The cables of a track-mounted robot run in a plastic drag chain, which folds back over itself on the floor. Design the guide for its outer stretch. Lengths are measured from the guide's near end, where another guide stops 1 mm short of it.

- Chain: 100 mm wide, 56 mm high; its two runs can lie one on the other.
- The lower run covers the floor of the guide up to 1,870 mm.
- Near foot: two upright 8 mm pins at 12 mm, with 108.4 mm between them, centred on the chain.
- Far foot: two M6 threads at 1,920 mm, 20 mm either side of centre.
- Nothing may stand up under the chain or scrape it.
- Indoor temperature swings of 30 °C; people reach in when servicing cables.
- 200 a year.

A long guide of constant section is a folded channel: one flat laser-cut blank, two bends, no welds. I use 1.9 mm DC01, powder-coated.

The inside width is 104 mm, which gives the 100 mm chain 2 mm of play a side. The walls are 116 mm high, because two runs stack to 112 mm and the upper one must not climb out.

Only the far end is screwed, through two 6.6 mm holes at 1,920 mm, beyond the point where the chain lies down. So no screw head sits under it. The channel ends 25 mm past those holes, at 1,945 mm. The near end stands between the pins with 0.3 mm on each side and is free to slide: over 30 °C the steel grows 1,945 × 12 × 10⁻⁶ × 30 = 0.7 mm. The top rims and the ends are broken by 0.4 mm for the sake of hands and cables.

CAD program (build123d, mm):

```python
"""Chain trough. Its near end is at x = 1245, the chain's centre at y = 40 and the underside of the floor at z = 0."""

import math
from typing import NamedTuple
from build123d import *

class Cut(NamedTuple):
    """A machined feature. Places and outlines give the two coordinates other than that of `up`, in xyz order."""

    name: str
    kind: str  # face, pocket: an outline; seat, fit, groove: a round recess; mouth: a chamfer on one; channel: a ring between two diameters; drill, sink, ream, index, tap, tap through, tap port: holes
    up: str  # the side that it opens to
    top: float
    floor: float
    size: object  # a diameter, or the corners (u, v, radius) of an outline
    at: tuple = ((0, 0),)


def grid(us, vs):
    return [(u, v) for u in us for v in vs]


def pair(half, centre=0):
    return (centre - half, centre + half)


def rect(u0, u1, v0, v1, radius=0):
    return [(u0, v0, radius), (u1, v0, radius), (u1, v1, radius), (u0, v1, radius)]


def turned_to(points, centre, angle):
    c, s = math.cos(math.radians(angle)), math.sin(math.radians(angle))
    return [(centre[0] + u * c - v * s, centre[1] + u * s + v * c, *rest) for u, v, *rest in points]


PITCH = {3: 0.5, 4: 0.7, 5: 0.8, 6: 1.0, 8: 1.25, 10: 1.5, 12: 1.75, 16: 2.0}  # ISO 261, coarse
CLEAR = {3: 3.4, 4: 4.5, 5: 5.5, 6: 6.6, 8: 9, 10: 11, 16: 18}  # ISO 273, medium; M16 has 0.5 more
LEAD_IN = 0.5
BREAK = 0.4
SHEET = 1.9
MODULE, MODULES, BED_START = 1120, 3, -1840
MODULE_STARTS = [BED_START + k * MODULE for k in range(MODULES)]
SLEEPER_INSET = 50
CHAIN_Y = 40
CHAIN_WIDTH = 100
CHAIN_HEIGHT = 56
CHAIN_ANCHOR = 1150
CHAIN_PLAY = 2
TROUGH_X, TROUGH_HALF, TROUGH_HEIGHT = (1245, 3190), (CHAIN_WIDTH + SHEET) / 2 + CHAIN_PLAY, 2 * CHAIN_HEIGHT + 4
TROUGH_SLEEPERS = (CHAIN_ANCHOR - 28, TROUGH_X[1] - 25)
TROUGH_BOLTS_Y = pair(20, CHAIN_Y)
ANCHOR_BOLTS, TROUGH_BOLTS = grid(TROUGH_SLEEPERS[:1], TROUGH_BOLTS_Y), grid(TROUGH_SLEEPERS[1:], TROUGH_BOLTS_Y)
GLIDE_FOOT = CHAIN_ANCHOR - 110
GLIDE_BOLTS = grid([MODULE_STARTS[1] + SLEEPER_INSET, MODULE_STARTS[2] - SLEEPER_INSET, GLIDE_FOOT], TROUGH_BOLTS_Y)
TROUGH_SECTION = [(CHAIN_Y - TROUGH_HALF, TROUGH_HEIGHT), (CHAIN_Y - TROUGH_HALF, SHEET / 2),
    (CHAIN_Y + TROUGH_HALF, SHEET / 2), (CHAIN_Y + TROUGH_HALF, TROUGH_HEIGHT)]


def holes(axis, thickness, screw, at):
    return [Cut("screws", "drill", "+" + axis, thickness, 0, CLEAR[screw], at)]


TROUGH_CUTS, GLIDE_CUTS, SHELF_CUTS = (holes("Z", SHEET, 6, bolts) for bolts in (TROUGH_BOLTS, GLIDE_BOLTS + ANCHOR_BOLTS, GLIDE_BOLTS))
SKETCH_PLANE = {"X": Plane.YZ, "Y": Plane.XZ, "Z": Plane.XY}


def spot(axis, level, u=0, v=0):
    return Vector({"X": (level, u, v), "Y": (u, level, v), "Z": (u, v, level)}[axis[-1]])


def way(up):
    return spot(up, -1 if up[0] == "-" else 1)


def facing(up, level, at=(0, 0), turn=0):
    """The place on a face whose z axis points to the side `up`."""
    return Plane(spot(up, level, *at), x_dir=spot(up, 0, 1, 0), z_dir=way(up)).location * Rot(0, 0, turn)


def rounded_path(corners, closed=True):
    """Straight lines through corners (u, v, radius), joined by tangent arcs."""
    points, stations = [Vector(c[0], c[1]) for c in corners], []
    for k, (corner, here) in enumerate(zip(corners, points)):
        radius = corner[2] if len(corner) > 2 else 0
        if not radius:
            stations.append((here, None, here))
            continue
        back, on = (points[k - 1] - here).normalized(), (points[(k + 1) % len(points)] - here).normalized()
        half = math.radians(back.get_angle(on)) / 2
        reach = radius / math.tan(half)
        stations.append((here + back * reach, here + (back + on).normalized() * (radius / math.sin(half) - radius), here + on * reach))
    edges = []
    for k, (start, middle, end) in enumerate(stations):
        if (k or closed) and (start - stations[k - 1][2]).length > 1e-6:
            edges.append(Edge.make_line(stations[k - 1][2], start))
        if middle is not None:
            edges.append(Edge.make_three_point_arc(start, middle, end))
    return Wire(edges)


def outline(size, centre=(0, 0)):
    """A sketch: a circle of that diameter, or an outline through those corners."""
    if isinstance(size, (Face, Sketch)):
        return size
    if isinstance(size, list):
        face = Face(rounded_path(turned_to(size, centre, 0)))
        return face if face.normal_at().Z > 0 else outline(size[::-1], centre)
    with BuildSketch() as sketch:
        with Locations(centre):
            Circle(size / 2)
    return sketch.face()


def pad(size, axis, start, end, centre=(0, 0), draft=0, edge=0):
    """An outline extruded along an axis from one level to another, with draft and a rounded far edge."""
    with BuildPart() as feature:
        extrude(outline(size, centre), amount=abs(end - start), dir=(0, 0, 1), taper=draft)
        if edge:
            fillet(feature.faces().sort_by(Axis.Z)[-1].outer_wire().edges(), edge)
        if SKETCH_PLANE[axis[-1]].z_dir.dot(spot(axis, end - start)) < 0:
            mirror(about=Plane.XY, mode=Mode.REPLACE)
    return Pos(spot(axis, start)) * SKETCH_PLANE[axis[-1]].location * feature.part


def revolved(profile, axis="Z", centre=(0, 0)):
    """A profile of (radius, level, corner radius) turned about an axis."""
    with BuildPart() as feature:
        revolve(Plane.XZ * outline(profile), Axis.Z)
    return facing("+" + axis, 0, centre, 0 if axis == "Z" else 20) * feature.part


def band(corners, width):
    """The corners of an outline of even width along an open path."""
    points = [Vector(c[0], c[1]) for c in corners]
    legs = [(b - a).normalized() for a, b in zip(points, points[1:])]
    left, right = [], []
    for corner, point, before, after in zip(corners, points, [legs[0], *legs], [*legs, legs[-1]]):
        mitre = Vector(0, 0, width / 2).cross(before + after) / (1 + before.dot(after))
        radius, hand = corner[2] if len(corner) > 2 else 0, math.copysign(width / 2, before.cross(after).Z)
        left.append((point.X + mitre.X, point.Y + mitre.Y, radius and radius - hand))
        right.append((point.X - mitre.X, point.Y - mitre.Y, radius and radius + hand))
    return right + left[::-1]


def folded(section, thickness, axis, start, end):
    """Sheet bent along its middle line `section`, with an inside radius of one thickness."""
    corners = [(*p, 1.5 * thickness if 0 < k < len(section) - 1 else 0) for k, p in enumerate(section)]
    return pad(band(corners, thickness), axis, start, end)


def drill_to_ream(size):
    return round(size - (0.5 if size > 13 else 0.3), 1)


def thread_depth(cut):
    return cut.size + 4 if cut.kind == "tap port" else abs(cut.top - cut.floor)


def cutter(cut):
    """The room that a round cut takes, with its mouth on z = 0."""
    depth = abs(cut.top - cut.floor)
    if cut.kind == "channel":
        return revolved(rect(cut.size[0] / 2, cut.size[1] / 2, -depth, 0))
    r = cut.size / 2
    if cut.kind == "mouth":
        return revolved([(0, 0), (r + LEAD_IN, 0), (r - 2 * LEAD_IN, -3 * LEAD_IN), (0, -3 * LEAD_IN)])
    wall = [(r + LEAD_IN, 0), (r, -LEAD_IN), (r, -depth)] if cut.kind == "fit" else [(r, 0), (r, -depth)]
    if cut.kind == "tap":
        pitch = PITCH[cut.size]
        wall += [(r - pitch / 2, -depth), (r - pitch / 2, -depth - 2 * pitch)]
    if cut.kind == "tap port":  # a drilled passage, threaded at its mouth
        passage = r - PITCH[cut.size] / 2
        wall = [(r, 0), (r, -thread_depth(cut)), (passage, -thread_depth(cut)), (passage, -depth)]
    if cut.kind == "ream":
        wall += [(drill_to_ream(cut.size) / 2, z) for z in (-depth, -depth - 1)]
    return revolved([(0, 0), *wall, (0, wall[-1][1])])


def machine(cuts):
    """Takes the cuts out of the part that is being built."""
    drilled = []
    for cut in cuts:
        if isinstance(cut.size, list):
            add(pad(cut.size, cut.up, cut.top, cut.floor), mode=Mode.SUBTRACT)
            continue
        room = cutter(cut)
        rooms = [facing(cut.up, cut.top, at) * room for at in cut.at]
        if cut.kind in ("seat", "fit", "groove", "channel", "mouth"):
            add(rooms, mode=Mode.SUBTRACT)
        else:
            drilled += rooms
    if drilled:
        add(drilled, mode=Mode.SUBTRACT)


ends = TROUGH_X
cuts = TROUGH_CUTS

with BuildPart() as piece:
    add(folded(TROUGH_SECTION, SHEET, "X", *ends))
    chamfer(piece.edges().filter_by(Axis.X).group_by(Axis.Z)[-1] + piece.edges().filter_by(Plane.YZ), BREAK)  # the ends are deburred by hand
    machine(cuts)

result = piece.part
```
